Each time a prosthesis wearer pushes off, the knee is forced against its straight stop. This part cushions that stop.

- Two flat metal faces press on it. Both planes pass through the knee axis, 20° apart when contact begins.
- The fixed face is 30 mm wide and usable from about 16 to 38 mm from the axis. The part stays on this face.
- The other face swings about the axis and leaves the part at every step. It is flat for 25 mm of its width; on both sides of that it curves up toward the part, with a radius of 5.5 mm.
- Load: 158 N m about the axis, three million times.
- Give: no more than 4° at that load.
- Sweat and room temperature. The sides are open.
- Two a year.

A flat pad between faces that turn about an axis would be crushed most at its outer end. I make it a wedge whose two faces also point at the axis, 10° either side of its middle. Its thickness then grows with its distance from the axis, from 5.7 to 13.1 mm, and every part is squeezed by the same share.

It is 21 long and 30 wide, centred 26.7 mm out. The force is 158 / 0.0267 = 5.9 kN, and the pressure, if only the flat 25 mm of the swinging face carries it, 5,900 / 525 = 11.2 MPa. That needs a hard grade: polyurethane of 98 Shore A. I expect a squeeze of about 16%, or 3.1° of the 20°, which is within the 4°, to be tested.

The pad is wider than the flat of the swinging face: each side reaches 2.5 mm into a curved corner, which stands 5.5 − √(5.5² − 2.5²) = 0.6 mm proud there. Square edges would be hit about 2° early and crushed more than the rest. So the two edges that meet those corners have a bevel 2.5 wide and 1 deep, which leaves 0.4 mm of room at the pad's sides when contact begins.

It is sawn from bar with two mitred cuts, and two more for the bevels, which needs no mould. Glue holds it on the fixed face, with the bevels toward the swinging one.

The model, in CadQuery:

```python
"""Extension pad."""

import math
import cadquery as cq

HORN_W = 30
STOP_PAD_AT, STOP_PAD_L, STOP_PAD_ANGLE = 26.7, 21, 20  # the extension pad's faces point at the knee's axis, so that all of it is squeezed alike
STOP_PAD_T = 2 * STOP_PAD_AT * math.tan(math.radians(STOP_PAD_ANGLE / 2))
STOP_PAD_WEDGE = (STOP_PAD_L, HORN_W, STOP_PAD_T, STOP_PAD_ANGLE / 2, STOP_PAD_ANGLE / 2)
STOP_PAD_BEVEL_W, STOP_PAD_BEVEL_T = 2.5, 1  # clears the curved corners of the swinging face


def wedge(length, width, thick, under, over):
    """A slice off a bar, about its middle; its two faces are mitred by so many degrees, and part toward +x."""
    points = [(x, s * (thick / 2 + x * math.tan(math.radians(angle)))) for s, angle in ((-1, under), (1, over)) for x in (s * length / 2, -s * length / 2)]
    return cq.Workplane("XZ").polyline(points).close().extrude(width / 2, both=True)


def make_extension_pad():
    """Its upper face meets the swinging one, and is bevelled along both sides; the lower face is glued down."""
    side, w, t = HORN_W / 2, STOP_PAD_BEVEL_W, STOP_PAD_BEVEL_T
    pad = wedge(*STOP_PAD_WEDGE)
    for s in (-1, 1):
        bevel = (  # about the middle of the upper face; the cuts run out past the pad
            cq.Workplane("YZ")
            .polyline([(s * (side - 2 * w), t), (s * (side + w), -2 * t), (s * (side + w), t)])
            .close()
            .extrude(STOP_PAD_L, both=True)
            .rotate((0, 0, 0), (0, 1, 0), -STOP_PAD_ANGLE / 2)
            .translate((0, 0, STOP_PAD_T / 2))
        )
        pad = pad.cut(bevel)
    return pad


result = make_extension_pad()
```
